We need a seat for the arm bolts of a quadcopter, 3,200 a year. Each bolt is an M4 socket head screw, with a head 7 mm across and 4 mm high, tightened to 3 kN. It passes down through a 4.3 mm hole in a 3 mm plate of phenolic laminate. The bare head would bear on only 24 mm² and mark the plate.

Take the bolt's axis and the plate's top as datum. A foam strip begins 5.5 mm from the axis on the outboard side. Capacitors hang 5.7 mm above the plate, starting 3.5 mm outboard of the axis, and neither the seat nor the bolt head may touch them. The piece is in plain sight and lives outdoors.

The pressure on the laminate sets the diameter. At 10 mm outside and 4.3 mm bore the foot covers 64 mm², so 3 kN gives 47 MPa instead of 125. The foam strip still has 0.5 mm of room.

The height is tight, so the floor under the head is only 1.2 mm thick. That puts the top of the head at 5.2 mm, under the capacitors. A wall round the head stiffens this thin floor. Its rim ends at 4.6 mm and tapers from 10 to 8.6 mm across.

The counterbore is 7.6 mm. That gives the head 0.3 mm all round, twice what the shank has in its hole, so the head never touches the wall before the shank finds its place.

It is a round part throughout, so it is turned, counterbored and parted off aluminium bar. Anodising protects it and gives the orange colour.

The model, in CadQuery:

```python
"""Cup washer."""

import cadquery as cq

M4_CLEAR = 4.3
CUP_D, CUP_TOP_D, CUP_H, CUP_FLOOR, CUP_BORE = 10, 8.6, 4.6, 1.2, 7.6  # the head of an ISO 4762 M4 has twice the room of its shank
CUP_PROFILE = [(CUP_D / 2, 0), (CUP_D / 2, 2), (CUP_TOP_D / 2, CUP_H)]
profile = [(M4_CLEAR / 2, 0), *CUP_PROFILE, (CUP_BORE / 2, CUP_H), (CUP_BORE / 2, CUP_FLOOR), (M4_CLEAR / 2, CUP_FLOOR)]

result = cq.Workplane("XZ").polyline(profile).close().revolve(360, (0, 0, 0), (0, 1, 0))
```
